Two middle phase jaws in a 600 V meter socket stand only 2.9 mm from the neutral jaws on their right. Insulation must go between them.

Datum: the middle of the block's deck.
- Phase jaws: 17.8 wide, 19 tall, centred 36.5 above and below; tips 41 in front of the deck. Each stands on a copper link 19 wide and 4 thick, which runs outward to its lug.
- Neutral jaws: same heights, from 11.9 right. A metal channel joins them, starting 13 in front of the deck.
- The meter's blades, 19 x 2.4, enter the phase jaws from the front. Its base stops 53 in front of the deck.
- Cable lugs begin 61.5 above and below; their caps overhang them by 1, and begin at 60.5.
- The deck is 4 thick. It has grooves 1.2 wide and 2 deep, 10.4 to either side, and in each a through slot 9.3 long, centred 5 up.
- At least 8 of air round any edge between phase and neutral.
- Flame-retardant; pushed in from the front without tools.
- Annual quantity 20,000.

With 2.9 between live metal, only a thin sheet fits. I use 0.8 flame-retardant polycarbonate film, cut on a steel-rule die and bent warm into a U over both phase jaws.

The legs' inner faces are 20 apart, 1.1 clear of the jaws and 0.5 clear of their links on each side, and the right leg stays 1.1 from the neutral. The bend passes 7.7 in front of the jaw tips and ends 49.5 from the deck, short of the meter's base. Two slots 5 wide let the blades through with 1.3 a side.

The film is 110 long, from 60 above the middle to 50 below. The top stops 1.5 short of the lug and 0.5 short of its cap. At the bottom it overlaps the jaws by 4, so the way round its edge is 4.1 + 0.8 + 4.1 = 9 of air.

Each leg has two prongs 3 wide, which spring together through the deck's slot and catch behind it with 0.6 barbs. The opening round them is 9 high, below the neutral channel at 13.

The part in OpenSCAD (millimetres):

```openscad
// Phase barrier. The origin lies on the deck's face, 5 above its middle; X runs right, Y up, Z to the front.

$fn = 96;

JAW_X = 15;
JAW_H = 37;
FILM_L = 110;
FILM_T = 0.8;
FILM_R = 10;
FILM_X = 6.5;
FILM_SLOT_W = 5;
FILM_SLOTS = [[29.5, 32], [-33.5, 36]];  // middle and length of each slot
PRONG_W = 3;
PRONG_ROOT = 9;
BARB = 0.6;
BLOCK_X = 99;
LINK_T = 4;
DECK = BLOCK_X - JAW_X - JAW_H - LINK_T;
DECK_T = 4;
GROOVE = 2;
FILM_LEG = BLOCK_X - DECK - FILM_X - FILM_T - FILM_R;
eps = 0.01;

function arc(r, from, to) =
    [for (i = [0 : $fn / 2]) let (a = from + (to - from) * i / ($fn / 2)) r * [cos(a), sin(a)]];

// The section of the bend, with feet that reach down into the leaves
module bend(r, t) {
    polygon(concat(
        [[r + t, -eps]], arc(r + t, 0, 180), [[-r - t, -eps]],
        [[-r, -eps]], arc(r, 180, 0), [[r, -eps]]
    ));
}

// A sheet that stands on the deck, with two barbed prongs that catch under it
module barrier_leaf(width, height, sunk = 0) {
    inner = PRONG_W / 2;
    outer = 1.5 * PRONG_W;
    catch = -DECK_T - 0.1;
    root = PRONG_ROOT + eps;

    difference() {
        translate([-width / 2, -sunk])
            square([width, height + sunk]);
        square([5 * PRONG_W + 1, 2 * PRONG_ROOT], center = true);
    }
    for (side = [0, 1])
        mirror([side, 0])
            polygon([
                [inner, root], [inner, catch - 4], [outer - BARB, catch - 4],
                [outer + BARB, catch], [outer, catch], [outer, root]
            ]);
}

module film() {
    difference() {
        union() {
            translate([0, 0, FILM_LEG])
                rotate([90, 0, 0])
                    linear_extrude(FILM_L, center = true)
                        bend(FILM_R, FILM_T);
            for (x = [FILM_R, -FILM_R - FILM_T])
                translate([x, 0, 0])
                    rotate([90, 0, 90])
                        linear_extrude(FILM_T)
                            barrier_leaf(FILM_L, FILM_LEG, GROOVE);
        }
        // the middle blades pass here
        for (slot = FILM_SLOTS)
            translate([-FILM_SLOT_W / 2, slot[0] - slot[1] / 2, FILM_LEG])
                cube([FILM_SLOT_W, slot[1], 2 * FILM_R]);
    }
}

film();
```
